Keeps a toy car's front axle from sliding out of the steering arm that it turns in. The builder fits it by hand and must be able to take it off again. Distances run inward from the arm's inner face.

- Axle: a smooth 2 mm steel rod that reaches 15.2 mm in and turns with this part.
- Play to the arm: 0.15 mm, set at assembly. The wheel must spin freely.
- Locked by an M2 × 2.5 mm set screw with a hexagon key, which needs room beside the arm.
- Sideways load: 1.6 N when the car slides.
- 5 mm is free round the axle's centre line.
- 40,000 a year.

A set screw needs a thread that survives being undone, and plastic this small would strip. I turn the part from free-cutting stainless steel 303, with bore, body and nose in one chucking, so that the rubbing face runs true to the bore. Free-cutting brass would be quicker to turn, but it holds about 3% lead, some 300 times the 0.01% that US law allows in the parts of a toy that children up to 12 can reach, and plating doesn't count as a cover. For the same reason the bar can't be 303Pb, the leaded grade. The set screw should be plated alloy steel, as a stainless one can seize in a stainless thread.

The body is 6 mm across and 4 mm long. That gives the M2 thread almost 2 mm of wall, nearly five turns, with 1 mm of metal on each side of the hole. The set screw stands 0.5 mm out of the body, well inside the free room.

Toward the arm the body steps down to a nose, 3.2 mm across and 2.2 mm long. Friction then acts at no more than 1.6 mm from the centre, where the full body would rub out to 2.8 mm. The nose also puts the screw about 4.3 mm from the arm, so the key has room. The 2.05 mm bore slides on the rod by hand.

CAD program (build123d, mm):

```python
"""Collar, of stainless steel 303 (not 303Pb). z = 0 is the body's end away from the arm, 6.35 mm in from the arm's inner face; z runs toward the arm."""

from build123d import *

M2 = 2
COLLAR_D = 6
COLLAR_L = 4
COLLAR_BORE = 2.05
COLLAR_CHAMFER = 0.2
COLLAR_NOSE_D, COLLAR_NOSE_L = 3.2, 2.2
ON_FLOOR = (Align.CENTER, Align.CENTER, Align.MIN)

with BuildPart() as collar:
    Cylinder(COLLAR_D / 2, COLLAR_L, align=ON_FLOOR)
    chamfer(collar.edges().filter_by(GeomType.CIRCLE), COLLAR_CHAMFER)
    Cylinder(COLLAR_NOSE_D / 2, COLLAR_L + COLLAR_NOSE_L, align=ON_FLOOR)
    Hole(COLLAR_BORE / 2)
    with Locations((0, 0, COLLAR_L / 2)):
        Cylinder(M2 / 2, COLLAR_D, rotation=(0, 90, 0), align=ON_FLOOR, mode=Mode.SUBTRACT)  # M2 for the set screw

result = collar.part
```
